The canopy closes the top of a drone's equipment bay and comes off between flights for a battery change. 40 a year.

Datum: nose tip, y aft, z up from the thrust line.

- Continue the pod's skin. Half width and top height: 83 and 62 at y 78; 123 and 125 at y 260; 133 and 137 at y 430; 132 and 131 at y 620; 130 and 127 at y 780. The pod is widest at z −35.
- Sit in the pod's rebate, 1.8 deep. Its lower edge starts at z −6.4 at the nose and rises 2.6° aft.
- Seen square to that lower edge, with y measured along it, the rebate ends in a front arc of radius 100.4 centred at y 137, and a rear half ellipse centred at y 690, 136.4 by 68.4. At the two front corners its rim is cut back by up to about 2 mm more, so that it has no feather edge.
- M3 threads wait in both walls at y 155, z 9 and y 620, z 30.
- Suction up to 380 Pa; full sun.

This is a large, light cover with a smooth double curve, and 40 a year does not pay for a hard mould. ASA sheet formed over a plug suits it, and ASA stands sunlight. The sheet is routed to outline, drilled and painted.

The whole edge lies above the pod's widest line, so the shell narrows upward everywhere and lifts straight off its plug.

The wall is 1.6 mm. In a rebate 1.8 deep that leaves 0.2 mm under it, so the outside comes out nearly flush. The outline is 0.4 mm smaller than the rebate, which gives an even seam and takes up forming error. Only at the two front corners, where the rim is cut back, does the seam open to 2 or 3 mm.

Four 3.4 mm holes take M3 screws. Suction of 380 Pa on about 0.17 m² is 65 N, or 16 N a screw, so four are enough and the crew has few to undo.

CAD program (CadQuery, mm):

```python
"""Canopy. Its origin lies 6 below the brief's datum; y runs along the lower edge, which rises 2.6 degrees aft, and z square to it."""

import math
import cadquery as cq

FAR = 400  # reach of a cut that goes right through
WIDEST = -35
FUSELAGE_ROWS = (  # y, half width, bottom, top, fullness above, fullness below
    (0, 5, -39, -30, 2, 2), (3, 18, -53, -15, 2, 2), (12, 36, -70, 5, 2, 2), (39, 62, -92, 33, 2.1, 2.1),
    (78, 83, -109, 62, 2.2, 2.3), (122, 98, -117, 86, 2.2, 2.5), (178, 111, -120, 106, 2.3, 2.7),
    (260, 123, -120, 125, 2.4, 3), (340, 130, -120, 134, 2.5, 3.2), (430, 133, -120, 137, 2.6, 3.4),
    (620, 132, -120, 131, 3, 3.8), (780, 130, -120, 127, 3.5, 4), (900, 130, -120, 123, 4.2, 4),
    (1050, 129, -120, 117, 5, 4), (1130, 127, -120, 106, 5, 4), (1215, 121, -120, 84, 4.5, 4))
COVER_WALL = 1.6
CANOPY_FRONT, CANOPY_FRONT_R, CANOPY_SHOULDER, CANOPY_REAR, CANOPY_HALF = 37, 100, 690, 758, 136
CANOPY_EDGE_Z = -6
CANOPY_RISE = 2.6
CANOPY_SCREWS = ((155, 9), (620, 30))
CANOPY = cq.Location(cq.Vector(0, 0, CANOPY_EDGE_Z), cq.Vector(1, 0, 0), CANOPY_RISE)


def hoop(y, half, z0, z1, above, below, mid):
    """The outline across y: two superellipse halves that meet at the height mid."""
    edges = []
    for high, power in ((z1 - mid, above), (z0 - mid, below)):
        turns = [k * math.pi / 400 for k in range(401)]
        fine = [cq.Vector(half * math.copysign(abs(math.cos(t)) ** (2 / power), math.cos(t)) * (k != 200), y,
                          mid + high * abs(math.sin(t)) ** (2 / power) * (0 < k < 400)) for k, t in enumerate(turns)]
        run = [0]
        for a, b in zip(fine, fine[1:]):
            run.append(run[-1] + (b - a).Length)
        points = [fine[0]]
        for k in range(1, 12):
            s = run[-1] * k / 12
            i = sum(length <= s for length in run) - 1
            points.append(fine[i] + (fine[i + 1] - fine[i]) * ((s - run[i]) / (run[i + 1] - run[i])))
        points.append(fine[-1])
        ways = [cq.Vector(0, 0, math.copysign(run[-1] / 12, way * high)) for way in (1, -1)]
        edges.append(cq.Edge.makeSpline(points, tangents=ways, parameters=list(range(13)), scale=False))
    return cq.Wire.assembleEdges(edges)


def faired(rows, share):
    """The row at that share of the body's length, on curves that never overshoot the given rows."""
    steps = [math.hypot(b[0] - a[0], max(abs(v - u) for u, v in zip(a[1:4], b[1:4]))) for a, b in zip(rows, rows[1:])]
    rates = [[(v - u) / h for u, v in zip(a, b)] for a, b, h in zip(rows, rows[1:], steps)]
    slopes = [rates[0], *([2 * p * q / (p + q) if p * q > 0 else 0 for p, q in zip(a, b)] for a, b in zip(rates, rates[1:])), rates[-1]]
    s, k = share * sum(steps), 0
    while k < len(steps) - 1 and s > steps[k]:
        s, k = s - steps[k], k + 1
    t, h = s / steps[k], steps[k]
    return [(1 + 2 * t) * (1 - t) ** 2 * a + t * (1 - t) ** 2 * h * p + t * t * (3 - 2 * t) * b + t * t * (t - 1) * h * q
            for a, b, p, q in zip(rows[k], rows[k + 1], slopes[k], slopes[k + 1])]


def fuselage(wall=0.0, count=24):
    """A smooth body along y with a closed nose. With a wall: the room inside it, which runs past the open end."""
    hoops = []
    for k in range(count):
        share = (k / (count - 1)) ** 1.5
        (y, half, z0, z1, above, below), ahead = faired(FUSELAGE_ROWS, share), faired(FUSELAGE_ROWS, share + 1e-4)
        slopes = [(b - a) * sign / (ahead[0] - y) for a, b, sign in zip((half, z0, z1), ahead[1:4], (1, -1, 1))]
        shift = wall * slopes[0] / math.hypot(1, slopes[0]) + (wall > 0) * (k == count - 1)
        less = [wall * math.hypot(1, s) - s * shift for s in slopes]
        hoops.append(hoop(y + shift, half - less[0], z0 + less[1], z1 - less[2], above, below, WIDEST))
    return cq.Solid.makeLoft(hoops)


def canopy_plan():
    """The canopy's outline from above; along the sides it lies outside the pod."""
    centre = CANOPY_FRONT + CANOPY_FRONT_R
    x = CANOPY_FRONT_R * math.cos(math.radians(20))
    y = centre - CANOPY_FRONT_R * math.sin(math.radians(20))
    return (
        cq.Workplane("XY")
        .moveTo(-x, y)
        .threePointArc((0, CANOPY_FRONT), (x, y))
        .lineTo(CANOPY_HALF + 20, centre + 20)
        .lineTo(CANOPY_HALF, CANOPY_SHOULDER)
        .ellipseArc(CANOPY_HALF, CANOPY_REAR - CANOPY_SHOULDER, 0, 180)
        .lineTo(-CANOPY_HALF - 20, centre + 20)
        .close()
    )


def side_bores(body, spots, d, z0, z1):
    """Cylinders square to the skin on both sides of the pod at (y, z), from z0 to z1 along the normal."""
    bores = []
    for y, z in spots:
        across = cq.Edge.makeLine(cq.Vector(-FAR, y, z), cq.Vector(FAR, y, z)).intersect(body)
        for end in across.Vertices():
            point = end.Center()
            normal = min(body.Faces(), key=lambda face: face.distance(end)).normalAt(point)
            bores.append(cq.Solid.makeCylinder(d / 2, z1 - z0, point + normal * z0, normal))
    return bores


pod = fuselage()
canopy = (
    cq.Workplane(obj=pod.moved(CANOPY.inverse))
    .intersect(canopy_plan().extrude(FAR))
    .cut(cq.Workplane(obj=fuselage(COVER_WALL).moved(CANOPY.inverse)))
)
for screw in side_bores(pod, CANOPY_SCREWS, 3.4, -4, 2):
    canopy = canopy.cut(cq.Workplane(obj=screw.moved(CANOPY.inverse)))

result = canopy
```
